- Deck of a wheeled caddy for a pool robot: carries the power supply and covers the wheels.
- Datum: the floor, midway between the two uprights.
- Uprights, 237 mm to each side: the 38 mm legs end at 178 mm. A 27 mm spigot goes on up, and the push handle's 32 mm tubes slide over it down to 181 mm.
- Axle brackets: plates 237 mm to each side, top edge at 112 mm, reaching 210 mm back.
- Cradle: 32 mm tubes run forward from the legs, 235 mm to each side, their tops at 109 mm and falling forward.
- Wheels: 200 mm across, 38 wide, centred 176 mm back and 299 to each side. Between them runs a 12 mm axle, with 18 mm sleeves from the brackets to the wheels.
- Supply: 4.8 kg, foot 110 x 270 mm, centred 96 mm back and 85 to the left, with two M5 threads 200 mm apart across the caddy.
- The parked robot's brushes begin 59 mm ahead of the uprights.
- Wet deck, sun, feet and knocks.
- 3,000 a year.

Deck, mudguards and the beam round the uprights could be four pieces with brackets and screws. At 3,000 a year one ASA moulding replaces them, and ASA stands the sun.

It needs no screws to the frame. The beam's 3 mm top has two 27.6 mm holes that drop over the spigots. It then lies on the legs at 178 mm, and the push handle's tubes close it in at 181. The rear wall stands on the axle brackets, and its lower edge runs level at 112 mm out to both ends. It has a trim of its own there: without it, a tongue 8 mm wide and 3 thick would hang 20 mm below the wall at each end, beside the wheel, and some 30 N at its tip would snap it off.

The supply's 47 N rests on a flat deck at 135 mm, held by two screws from below. Two ribs across and four lengthwise stiffen the deck and stop at 116 mm, clear of the axle.

Mudguards of 124 mm radius leave about 21 mm over the tyres, so grit does not jam. They are cut open at the back and below. Walls are 3 mm, edges are rounded, and all sides lean so that the large piece draws upward out of one mould.

The model, in build123d:

```python
"""Caddy base. The origin lies on the floor, 354 mm ahead of the point midway between the uprights; x points forward, y to the left, z up."""

import math
from build123d import *

WALL = 3
DRAFT = 0.6
POST_X = -354
POST_Y = 237
LEG_TOP = 178
STUB_D = 27
CART_X = -530
CART_R = 100
CART_Y = 299
BASE_HEM, BASE_DECK, BASE_BEAM, BOARD_HEM, MUDGUARD_R, MUDGUARD_END = 112, 135, 181, 92, 124, 128
SUPPLY_AT = (-450, 85)
SUPPLY_SCREW_Y = 100


def tan(angle):
    return math.tan(math.radians(angle))


def polar(r, angle):
    return r * math.cos(math.radians(angle)), r * math.sin(math.radians(angle))


def rect(x0, x1, y0, y1, r=0):
    return [(x0, y0, r), (x1, y0, r), (x1, y1, r), (x0, y1, r)]


def outline(points, grow=0, z=0):
    """A closed polygon through (x, y) or (x, y, corner radius), grown outward by grow."""
    if sum(a[0] * b[1] - a[1] * b[0] for a, b in zip(points, points[1:] + points[:1])) < 0:
        points = points[::-1]
    spots, edges, ends = [Vector(p[0], p[1], z) for p in points], [], []
    for k, p in enumerate(spots):
        a, b = (p - spots[k - 1]).normalized(), (spots[(k + 1) % len(spots)] - p).normalized()
        turn = math.atan2(a.cross(b).Z, a.dot(b))
        out = (a + b).normalized().cross(Vector(0, 0, 1))
        p += out * grow / math.cos(turn / 2)
        r = max(points[k][2] + grow * math.copysign(1, turn), 0.3) if points[k][2:] and points[k][2] else 0
        reach = r * abs(math.tan(turn / 2))
        ends.append((p - a * reach, p - out * math.copysign(r / math.cos(turn / 2) - r, turn) if r else None, p + b * reach))
    for corner, following in zip(ends, ends[1:] + ends[:1]):
        if corner[1] is not None:
            edges.append(Edge.make_three_point_arc(*corner))
        edges.append(Edge.make_line(corner[2], following[0]))
    return Wire(edges)


def drafted(shape, z0, z1, draft=DRAFT, grow=0):
    """An outline (its points, or a function of grow and z) drawn from z0 to z1; it narrows by draft on the way."""
    wire = shape if callable(shape) else lambda g, z: outline(shape, g, z)
    if not draft:
        return Solid.extrude(Face(wire(grow, z0)), (0, 0, z1 - z0))
    return Solid.make_loft([wire(grow, z0), wire(grow - abs(z1 - z0) * tan(draft), z1)], ruled=True)


def block(x0, x1, y0, y1, z0, z1):
    return drafted(rect(x0, x1, y0, y1), z0, z1, 0)


def across(points, y0=-340, y1=340, grow=0):
    """A side view (x, z) drawn through from y0 to y1."""
    return Plane.XZ * drafted(points, -y1, -y0, 0, grow)


def turned(points, at=(0, 0)):
    """A profile (r, z) turned about an upright axis."""
    return Solid.revolve(Plane.XZ * Face(outline(points)), 360, Axis.Z).moved(Location((*at, 0)))


def peg(d, z0, z1, at=(0, 0), draft=DRAFT):
    """A round boss or core pin, d across at its root z0."""
    return turned([(0, z0), (d / 2, z0), (d / 2 - abs(z1 - z0) * tan(draft), z1), (0, z1)], at)


def bore(d, z0, z1, at=(0, 0)):
    return peg(d, z0, z1, at, 0)


def rib(a, b, z0, z1, t=2.4, draft=DRAFT):
    """A rib from a to b in plan, t thick at its root z0."""
    a, b = Vector(a), Vector(b)
    n = (b - a).normalized().cross(Vector(0, 0, t / 2))
    return drafted([(p.X, p.Y) for p in (a + n, b + n, b - n, a - n)], z0, z1, draft)


def cut(*tools):
    for tool in tools:
        add(tool, mode=Mode.SUBTRACT)


def caddy_base_body(wall):
    """Deck, beam, running boards and mudguards; with wall, the room under them."""
    def pad(x0, x1, y0, y1, top, r, edge):
        body = drafted(rect(x0, x1, y0, y1, r), 80 - wall, top - wall, 2, -wall)
        return body.fillet(edge - wall, body.edges().group_by(Axis.Z)[-1])
    parts = [pad(-560, -334, -276, 276, BASE_DECK, 20, 8), pad(POST_X - 33, POST_X + 33, -POST_Y - 33, POST_Y + 33, BASE_BEAM, 30, 7)]
    for s in (-1, 1):
        guard = turned([(0, -29 + wall), (MUDGUARD_R - wall, -25 + wall, 16 - wall), (MUDGUARD_R - wall, 25 - wall, 16 - wall), (0, 29 - wall)])
        parts += [pad(-440, -297, s * 262, s * (CART_Y + 24), 118, 14, 11), Pos(CART_X, s * CART_Y, CART_R) * Rot(90, 0, 0) * guard]
    return parts[0] + parts[1:]


def under_caddy_base(grow=0):
    """What is trimmed away below the base's hem, round the wheels and behind the mudguards."""
    x, z = polar(2 * MUDGUARD_R, MUDGUARD_END)
    parts = [block(-800, -200, -400, 400, -100, BOARD_HEM + grow), Plane.YZ * drafted([(-263, 50), (263, 50), (259, BASE_HEM), (-259, BASE_HEM)], -800, -200, 0, grow)]
    parts += [block(-800, CART_X, -270, 270, 0, BASE_HEM + grow)]  # the rear wall's lower edge runs level out to the wheels
    for s in (-1, 1):
        parts += [Plane.XZ * bore(2 * (CART_R + 5 + grow), s * 268, s * 400, (CART_X, CART_R)), across([(CART_X, CART_R), (CART_X + x, CART_R + z), (-800, 50), (CART_X, 50)], s * 268, s * 400, grow)]
    return parts


with BuildPart() as base:
    add(caddy_base_body(0))
    ribs = [rib((x, -280), (x, 280), BASE_DECK, BASE_HEM + 4) for x in (-410, -490)] + [rib((-565, y), (POST_X - 30, y), BASE_DECK, BASE_HEM + 4) for y in (-160, -50, 60, 160)]
    cut(caddy_base_body(WALL) - ribs, *under_caddy_base())
    cut([bore(STUB_D + 0.6, LEG_TOP - 1, BASE_BEAM, (POST_X, s * POST_Y)) for s in (-1, 1)])
    cut([bore(5.5, BASE_DECK - WALL, BASE_DECK, (SUPPLY_AT[0], SUPPLY_AT[1] + s * SUPPLY_SCREW_Y)) for s in (-1, 1)])

result = base.part
```
